Four of these hold a 28 kg spraying drone off the ground, leaning out 21.5 degrees, and each must take its quarter of a landing at three times that weight. Along the piece from its top end, a socket of 20.2 mm bore holds the first 36 mm and has an M4 bolt fore and aft at 20 mm, a tank clamp for 20 mm grips it over 36 mm centred at 166 mm, and a tee of 20.2 mm bore holds the last 33 mm before its floor at 592 mm, with an M4 bolt pointing outward at 573 mm; the skid's axis, where the ground pushes, lies 13 mm beyond that floor. It stands in wet crops and spray liquid, and 8,000 a year are needed.

A landing at three times the weight puts 28 x 9.81 x 3 / 4 = 206 N on each leg. The lean turns 206 x sin 21.5° = 75 N of it into bending. From the skid to the socket's mouth is 605 - 36 = 569 mm, so the moment is 43 N m. I leave out the help of the tank clamp.

A 20 mm tube with a 1.5 mm wall has a section modulus of 375 mm³, which gives 115 MPa. 6061-T6 yields at about 275, so even a landing on two legs stays just below that. The tube weighs 139 g.

It is sawn to 592 mm, cross-drilled in a jig and anodised against the spray. The upper 4.1 mm hole runs fore and aft, so it lies at the neutral axis of this bending. The lower one points outward, but hardly any moment is left there. The clamp needs no hole, so the stretch between the ends stays whole.

CAD program (CadQuery, mm):

```python
"""Leg. z runs up from its lower end, which stands in the tee; x points outward, and y fore and aft."""

import math
import cadquery as cq

ARM_Z = 625
M4_CLOSE = 4.1
BODY_BOTTOM = -36
LEG_D, LEG_WALL = 20, 1.5
LEG_LEAN = 21.5
SKID_SLEEVE_D = 30
LEG_STOP = 12
LEG_SCREW = 32
TEE_STOP = 13
TEE_SCREW = 32
GEAR_L = (ARM_Z + BODY_BOTTOM - SKID_SLEEVE_D / 2) / math.cos(math.radians(LEG_LEAN))


def cross_hole(d, z, angle, bore):
    """A hole through both walls of a tube along z."""
    return (
        cq.Workplane("YZ", origin=(0, 0, z))
        .circle(bore / 2)
        .extrude(d / 2 + 2, both=True)
        .rotate((0, 0, 0), (0, 0, 1), angle)
    )


LEG_L = GEAR_L - LEG_STOP - TEE_STOP
LEG_HOLES = [cross_hole(LEG_D, GEAR_L - TEE_STOP - LEG_SCREW, 90, M4_CLOSE), cross_hole(LEG_D, TEE_SCREW - TEE_STOP, 0, M4_CLOSE)]

piece = cq.Workplane("XY").circle(LEG_D / 2).circle(LEG_D / 2 - LEG_WALL).extrude(LEG_L)
for hole in LEG_HOLES:
    piece = piece.cut(hole)

result = piece
```
